Through this part a refrigeration shop evacuates a water chiller's sealed circuit and fills it with R-134a, after which it must close the circuit for good at a rated 25 bar. It fits an upright copper stub on the compressor, 6.43 mm in bore and 6 mm deep; from the stub's mouth the case roof is 134 mm up, and the nearest pipe, 7.94 mm thick, rises 36 mm to one side. The compressor shakes on rubber mounts, nothing else holds the part, and 3,000 are used a year.

No valve is needed on a circuit that is filled once. A piece of soft copper tube does the job: it goes in open, and after charging it is pinched flat, cut off above the pinch and brazed shut.

Tube of 6.35 mm fits the 6.43 mm stub with 0.04 mm a side, a close gap for brazing. Of its 70 mm length, 6 mm sit in the stub and the last 12 mm are flattened. The flat starts 52 mm above the stub, where pliers can reach it from the side. The tube ends 64 mm up, less than half way to the roof, and being short and light it can shake with the compressor without a bracket.

The 70 mm are the finished length. Cut to that, the tube would leave the charging coupling no round end to grip while the flat is pinched, and the charge would escape. So it is cut 120 mm long: the coupling holds on the upper 50 mm, which are cut off once the flat is pinched, and the pliers stay clamped on the flat until the end is brazed. Until then the tube stands 114 mm above the stub, only 20 mm short of the roof, so the circuit is charged before the case's cover goes on.

The wall is 0.7 mm, so the pinch is 1.4 mm thick and spreads to 9.6 mm wide. Soft copper folds that far without splitting. In the round part 25 bar gives 2.5 × 4.95 / 1.4 = 8.8 MPa.

The model, in FreeCAD:

```python
"""Charging tube, as pinched shut after charging. z = 0 is its lower end, 6 mm below the stub's mouth."""

import FreeCAD as App
import Part
from FreeCAD import Vector
from math import radians

SMALL = 6.35
TUBE_WALL = 0.7
CHARGE_L = 70  # finished; cut 120 long, for the charging coupling to hold on the upper 50 until the flat is pinched
PINCH_L = 12


def slot(width, height, z):
    r = height / 2
    s = width / 2 - r
    a, b = Vector(r, -s, z), Vector(r, s, z)
    c, d = Vector(-r, s, z), Vector(-r, -s, z)
    return Part.Wire([
        Part.LineSegment(a, b).toShape(),
        Part.Arc(b, Vector(0, s + r, z), c).toShape(),
        Part.LineSegment(c, d).toShape(),
        Part.Arc(d, Vector(0, -s - r, z), a).toShape(),
    ])


flat = CHARGE_L - PINCH_L
neck, wide = flat - 1.2 * SMALL, radians(90) * (SMALL - TUBE_WALL) + TUBE_WALL

circle = Part.Wire([Part.makeCircle(SMALL / 2, Vector(0, 0, neck))])
pinch = slot(wide, 2 * TUBE_WALL, flat)
tube = Part.makeLoft([circle, pinch], True, False)
tube = tube.fuse(Part.Face(pinch).extrude(Vector(0, 0, PINCH_L)))
tube = tube.fuse(Part.makeCylinder(SMALL / 2, neck)).removeSplitter()

bore = Part.makeCylinder(SMALL / 2 - TUBE_WALL, neck)
bore = bore.fuse(Part.makeCone(SMALL / 2 - TUBE_WALL, 0, flat - neck, Vector(0, 0, neck)))
tube = tube.cut(bore)

result = tube
Part.show(result)
```
